A metal block that heats and cools sample tubes stands on Peltier modules, which moisture would ruin. Design the seal between the block and the rigid frame that surrounds it.

- Block: 74 x 110 mm with 4 mm corner radii. Near its foot a flat brim, 87 x 124 mm, faces up.
- Frame: its lip lies 2.25 mm above the brim once fitted, with an opening of 74.6 x 110.6 mm. Its side walls stand 92.7 x 128.7 mm apart.
- The seal must also press the brim down with about 1.4 kN. Spread over the modules' 9,600 mm², this adds 0.15 MPa to their clamping.
- It must keep condensed water and spilt 70% ethanol out.
- The block cycles between 4 and 100 °C and moves slightly as it grows.
- One instrument needs one seal; 1,200 instruments are built a year.

This seal is also a spring, so its area and hardness matter as much as its outline. It is a flat frame die cut from 3 mm silicone, which stays elastic from 4 to 100 °C.

In the 2.25 mm gap it is squeezed by 25%, enough to follow the block's small movements. The frame measures 84 x 116.6 mm outside and 74.6 x 110.6 mm inside, an area of about 1,550 mm². For 1.4 kN it must press with 1,400 / 1,550 = 0.9 MPa. I expect that from silicone of 50 Shore A; the force is still to be tested.

The inside matches the lip's opening and, before it is squeezed, clears the block by 0.3 mm a side. The strips are 4.7 mm wide along the sides and 3 mm at the ends, all lying on the brim. Squeezed rubber keeps its volume, so it must spread: the strips grow about 1.6 mm wider along the sides and 1 mm at the ends. Inward they soon meet the block, which stiffens the seal, so its force must be tested with the block in place. Outward they are free: there is over 4 mm to the frame's wall at the sides and 6 mm at the ends.

The part in OpenSCAD (millimetres):

```openscad
// Block gasket.

$fn = 96;

GASKET_T = 3;
BLOCK_W = 74;
BLOCK_L = 110;

eps = 0.01;

module rounded_rect(w, l, r) {
    offset(r = r)
        square([w - 2 * r, l - 2 * r], center = true);
}

module gasket() {
    difference() {
        linear_extrude(height = GASKET_T)
            rounded_rect(BLOCK_W + 10, BLOCK_L + 0.6 + 2 * GASKET_T, 3);
        translate([0, 0, -eps])
            linear_extrude(height = GASKET_T + 2 * eps)
                rounded_rect(BLOCK_W + 0.6, BLOCK_L + 0.6, 4);
    }
}

gasket();
```
